Seal between a fan's cast terminal box and its screwed cover, to IP55.

- Datum: middle of the cover's straight top edge, y down.
- Cover flange: D-shaped, 205.6 mm wide and 79.4 mm high. The sides follow a 103.4 mm radius centred at y = -4, and the bottom is flat. Corner radii are 7 mm at the top and about 15 mm below.
- Box rim: the same outline, 5 mm wide (the outer 1 mm rounded off, except along the top), growing inward to a 7 mm radius round each screw.
- Four M4 screws at (±95, 9) and (±58.5, 72). Round each, the cover has a cast stop, 7.5 mm in diameter and 2 mm high, that lands on the rim.
- The only load is the clamping between these faces. The cover is 3 mm thick at its flange.
- Air from -25 to +40 °C, with condensation at times. The installer takes the cover off on site to connect cables.
- One per fan, 4,000 fans a year.

The stops fix the gap at 2 mm, so the sheet's thickness sets the squeeze: 3 mm pressed to 2 mm is 33%.

I use closed-cell EPDM foam, which doesn't soak up condensation. It also yields under a light load. That matters along the top edge, where the screws stand 190 mm apart and a solid rubber strip, squeezed as far, would push the thin flange up between them.

A steel-rule die cuts the outline, the opening and the holes from flat sheet. The result is one closed ring with no joint to leak.

The ring covers the full 5 mm rim, of which at least 4 mm is flat. Its four holes are 7.9 mm, 0.2 mm clear of the stops all round, so no foam is trapped under them and the stops locate the gasket without glue. Beside each hole at least 3 mm of foam remains toward the opening, which stops water that comes in along the screw. Left and right are alike, so the installer can refit it with either face up.

The part in CadQuery (millimetres):

```python
"""Cover gasket. The origin is the centre of the sides' radius, 4 mm above the cover's top edge; y points down."""

from math import radians, tan
import cadquery as cq

PLATE = 500
DRAFT = 1.5
HOUSING_R = 105
HOUSING_FLAT = 85
HOUSING_H = 60
GASKET_T = 3
STOP_D = {4: 7.5, 5: 9.5}
BOX_Y = 4
BOX_RIM = 5
LID_SCREWS, LID_BOSS_R = [(side * x, y) for side in (-1, 1) for x, y in ((95, 13), (58.5, 76))], 7


def holes(places, d):
    return cq.Workplane("XY").pushPoints(places).circle(d / 2).extrude(GASKET_T)


def clipped(radius, flat, corner):
    """A circle with a flat at the bottom."""
    above = (
        cq.Workplane("XY")
        .center(0, flat + radius)
        .rect(2 * radius, 2 * radius)
        .extrude(GASKET_T)
    )
    return (
        cq.Workplane("XY")
        .circle(radius)
        .extrude(GASKET_T)
        .cut(above)
        .edges("|Z")
        .edges(">Y")
        .fillet(corner)
    )


def box_outline(inset):
    """The cover's outline, moved inward by inset. The box's cast walls lean in by DRAFT over HOUSING_H."""
    lean = HOUSING_H * tan(radians(DRAFT)) + inset
    below = (
        cq.Workplane("XY")
        .center(0, BOX_Y + inset - PLATE / 2)
        .rect(PLATE, PLATE)
        .extrude(GASKET_T)
    )
    return (
        clipped(HOUSING_R - lean, HOUSING_FLAT - lean, 15)
        .cut(below)
        .edges("|Z")
        .edges("<Y")
        .fillet(LID_BOSS_R)
    )


def box_mouth():
    return (
        box_outline(BOX_RIM)
        .cut(holes(LID_SCREWS, 2 * LID_BOSS_R))
        .edges("|Z")
        .fillet(3)
    )


result = (
    box_outline(0)
    .cut(box_mouth())
    .cut(holes(LID_SCREWS, STOP_D[4] + 0.4))
)
```
